Side cover for the right of a robot's body, and part of its battery's fire enclosure. Datum: the column's axis and the floor; x outward, y rearward.

The visible surface is given: a cone of 33.5° half angle from radius 263.5 at height 79, blending by a 470 mm radius into a column of radius 103 up to 988. Front and rear panels meet it on seams that run, seen from the side, from y ±188 at the floor to ±75 at 322, then straight up, with the corner rounded to 800 mm. These places hold at x 0; outward the seams draw in by 1.5°. The panels are 3 mm thick, stand 1.2 mm proud of the surface and need backing there. A skirt below has its rim at 79 and an inner radius of 262. Inside it lies a base plate of 258 mm radius, with its underside at 68.

Inside stands a metal channel with its face at x 60: M4 threads at (y 0, height 895) and (−24, 802), and in its rear edge, y 30, at x 49, heights 480 and 660. Spacers of 17.5 mm come out at (24, 945) and (−24, 835). An arm cover hides them and the two upper threads. A sensor slot, heights 211 to 232, reaches back to y 44; a separate liner, heights 208.6 to 234.4, stands behind it. The liner's back wall slants, and meets the skin at y 44 by the slot's floor but at y 36 by its roof. 1,500 a year.

A curved skin 900 mm tall, with fixings on its inside, is a job for injection moulding. I use ABS V0 for the fire duty, 3 mm thick, and the mould opens sideways.

The shell hangs on the metal channel. Two wells, 9 mm across with 2.5 mm floors, take M4 screws from outside at the upper threads. Lower down, two forked lugs lie on the channel's rear edge, so that side needs no visible screw. At the foot, a lip of 261.5 mm radius reaches down to height 68 inside the skirt.

Along both seams a lap 2.1 mm thick runs 5.7 mm behind the neighbouring panels, from height 84 to 207 and from 236 to 981. It backs the joint and closes the 0.6 mm gap. Between these stretches, level with the slot's liner, the rear seam has no backing and its gap stays open; a slit under 1 mm wide is allowed in a fire enclosure. But the rear panel needs its backing there too, and the liner ends well forward of that seam, so the rear lap must run through from 84 to 981.

The slot as drawn ends at y 44 over its whole height. Toward the roof that is behind the liner's back wall, and a wedge up to about 7 mm wide stays open into the body, too large for a fire enclosure. The slot's end must lean with that wall, from y 44 at the floor to y 36 at the roof; the sensor loses no view, as the wall bounds it already.

Seven level ribs, 1.3 mm at their edges, stiffen the skin; the upper four end 0.2 mm from the channel and rest on it when someone pushes. The spacers get holes with 0.5 mm of room all round.

The part in CadQuery (millimetres):

```python
"""Right shell. It is modelled as the left one, with x outward, and mirrored at the end, so the result lies at negative x."""

import cadquery as cq
from math import cos, radians, sin, tan

CLEAR = {3: 3.4, 4: 4.5, 5: 5.5, 6: 6.6}
WALL = 3
DRAFT = 1
WELL_D, WELL_FLOOR = 9, 2.5
LEFT = (1, 0, 0)
SKIRT_TOP = 79
CONE_R, CONE_ANGLE, FLARE_R, COLUMN_R, COLUMN_TOP = 263.5, 33.5, 470, 103, 988
SEAM = 0.3
SEAM_FOOT, SEAM_Y, SEAM_KNEE, SEAM_R, SEAM_DRAFT = 188, 75, 322, 800, 1.5  # the front seam, seen from the side; the rear one mirrors it
LAP, LAP_FACE, LAP_T, LAP_SPANS = 6, 2, 2.1, ((84, 207), (236, 981))  # flanges of the side shells, behind the front and rear panels
LIP_R, LIP_BOTTOM = 261.5, 68  # lip between the base plate's rim and the skirt
RIB_T, RIB_DRAFT, LUG, LUG_LEVELS = 1.3, 0.5, (2.1, 16), (480, 660)
SIDE_RIBS = [(130, 182), (280, 102), (380, 72), *[(z, 60.2) for z in (480, 570, 660, 750)]]  # height and inner edge; the upper four end 0.2 short of the metal channel (the upright)
SLOT_FLOOR, SLOT_ROOF, SLOT_END, SLOT_CORNER = 211, 232, 44, 4
UPRIGHT_X = 60
UPRIGHT_DEPTH = 60
UPRIGHT_W = 22
UPRIGHT_FLANGE = 12
FLANGE_X, FLANGE_Y = UPRIGHT_X - UPRIGHT_W / 2, (UPRIGHT_DEPTH - UPRIGHT_FLANGE) / 2
SHELL_SCREWS = [(0, 895), (-FLANGE_Y, 802)]
SHELL_GATE_Z = 455
GATE_STUB = 1.5
STUB_D = 6.4
ARM_STUDS = [(FLANGE_Y, 945), (-FLANGE_Y, 835)]
SPACER_D = 17.462


def pin(point, way, d, length, draft=DRAFT):
    """A drafted round that is d across at its tip and widens that way."""
    cone = cq.Solid.makeCone(d / 2, d / 2 + length * tan(radians(draft)), length, cq.Vector(*point), cq.Vector(*way))
    return cq.Workplane(obj=cone)


def body(inset, bottom=20, top=1050):
    """The body's surface of revolution, set in by so much."""
    slope = radians(CONE_ANGLE)
    waist = SKIRT_TOP + (CONE_R - COLUMN_R) / tan(slope) + FLARE_R * tan(slope / 2)

    def flare(angle):
        return (COLUMN_R + FLARE_R - (FLARE_R + inset) * cos(angle), waist - (FLARE_R + inset) * sin(angle))

    blend = flare(slope)
    foot = (blend[0] + (blend[1] - bottom) * tan(slope), bottom)
    return (
        cq.Workplane("XZ")
        .moveTo(COLUMN_R - inset, waist)
        .lineTo(COLUMN_R - inset, top)
        .lineTo(0, top)
        .lineTo(0, bottom)
        .lineTo(*foot)
        .lineTo(*blend)
        .threePointArc(flare(slope / 2), (COLUMN_R - inset, waist))
        .close()
        .revolve(360, (0, 0, 0), (0, 1, 0))
        .rotate((0, 0, 0), (0, 0, 1), 45)
    )


def side_sector(grow):
    """All that lies between the front and the rear seam on the left, and so much beyond them."""
    seam = [(SEAM_FOOT + grow, 0), (SEAM_Y + grow, SEAM_KNEE), (SEAM_Y + grow, 1100)]
    points = seam + [(-y, z) for y, z in seam[::-1]]
    outline = cq.Sketch().polygon(points + points[:1]).vertices(">>Y[1]").fillet(SEAM_R)
    return cq.Workplane("YZ").placeSketch(outline).extrude(400, taper=SEAM_DRAFT)


def ribs(levels):
    """Level ribs that run outward from their inner edge, and thicken by their draft."""
    part = cq.Workplane()
    for z, edge in levels:
        part = part.union(cq.Workplane("YZ", origin=(edge, 0, z)).rect(400, RIB_T).extrude(50, taper=-RIB_DRAFT))
    return part


def cylinder(radius, bottom, height):
    return (
        cq.Workplane("XY", origin=(0, 0, bottom))
        .circle(radius)
        .extrude(height)
        .rotate((0, 0, 0), (0, 0, 1), 45)
    )


def lipped_body(room=False):
    """The body with the lip that enters the skirt, or the room inside both."""
    if room:
        return body(WALL).intersect(cylinder(LIP_R - WALL, 0, 1100))
    return body(0, SKIRT_TOP + SEAM, COLUMN_TOP).union(cylinder(LIP_R, LIP_BOTTOM, SKIRT_TOP + 1 - LIP_BOTTOM))


def lidar_slot():
    outline = cq.Sketch().rect(300, SLOT_ROOF - SLOT_FLOOR).vertices().fillet(SLOT_CORNER)
    plane = cq.Workplane("YZ", origin=(140, SLOT_END - 150, (SLOT_FLOOR + SLOT_ROOF) / 2))
    outer = plane.placeSketch(outline).extrude(60, taper=-DRAFT)
    inner = plane.placeSketch(outline).extrude(-40, taper=DRAFT)
    return outer.union(inner)


def gate_stub(radius, z):
    """What the drill leaves of the sprue inside a shell of that outer radius."""
    stub = radius - WALL - GATE_STUB
    return (
        cq.Workplane("XY", origin=(0, 0, z))
        .polyline([(stub, 0), (stub - 1.85, STUB_D / 2 - 0.1), (radius - 1, STUB_D / 2), (radius - 1, 0)])
        .close()
        .revolve(360, (0, 0, 0), (1, 0, 0))
    )


def seam_laps():
    part = cq.Workplane()
    for low, high in LAP_SPANS:
        part = part.union(
            cq.Workplane("XY", origin=(0, 0, low)).box(600, 600, high - low, centered=(True, True, False))
        )
    return (
        part.intersect(body(LAP_FACE))
        .cut(body(LAP_FACE + LAP_T))
        .intersect(side_sector(LAP))
        .cut(side_sector(-LAP / 2))
    )


LUG_TIP = FLANGE_X - 6
LUG_Y = UPRIGHT_DEPTH / 2 + (UPRIGHT_X - LUG_TIP) * tan(radians(RIB_DRAFT))


def shell_lugs():
    """Forks that lie on the metal channel's rear edge."""
    length = 60
    widening = 2 * length * tan(radians(RIB_DRAFT))
    notch = (
        cq.Sketch()
        .polygon([(0, 2.2), (-10, 2.6), (-10, -2.6), (0, -2.2), (0, 2.2)])
        .vertices(">X")
        .fillet(2)
    )
    part = cq.Workplane()
    for z in LUG_LEVELS:
        lug = (
            cq.Workplane("YZ", origin=(LUG_TIP, LUG_Y + LUG[0] / 2, z))
            .rect(*LUG)
            .workplane(offset=length)
            .rect(LUG[0] + widening, LUG[1] + widening)
            .loft(ruled=True)
        )
        gap = (
            cq.Workplane("XZ", origin=(FLANGE_X + CLEAR[4] / 2, LUG_Y, z))
            .placeSketch(notch)
            .extrude(5, both=True)
        )
        part = part.union(lug.cut(gap))
    return part


def make_left_shell():
    within = body(WALL - 0.5)
    part = (
        lipped_body()
        .cut(lipped_body(room=True))
        .intersect(side_sector(-SEAM))
        .cut(lidar_slot())
        .union(seam_laps())
        .union(ribs(SIDE_RIBS).intersect(within).intersect(side_sector(LAP - 0.2)))
        .union(shell_lugs().intersect(within))
    )
    for y, z in SHELL_SCREWS:  # screw wells under the arm
        part = part.union(pin((UPRIGHT_X, y, z), LEFT, WELL_D + 4, 50).intersect(body(WALL / 2)))
    for y, z in SHELL_SCREWS:
        part = part.cut(pin((UPRIGHT_X + WELL_FLOOR, y, z), LEFT, WELL_D, 50))
    part = part.cut(
        cq.Workplane("YZ", origin=(UPRIGHT_X, 0, 0))
        .pushPoints(SHELL_SCREWS)
        .circle(CLEAR[4] / 2)
        .extrude(WELL_FLOOR)
    )
    for y, z in ARM_STUDS:
        part = part.cut(pin((90, y, z), LEFT, SPACER_D + 1, 20))
    return part.union(gate_stub(COLUMN_R, SHELL_GATE_Z))


result = make_left_shell().mirror("YZ")
```
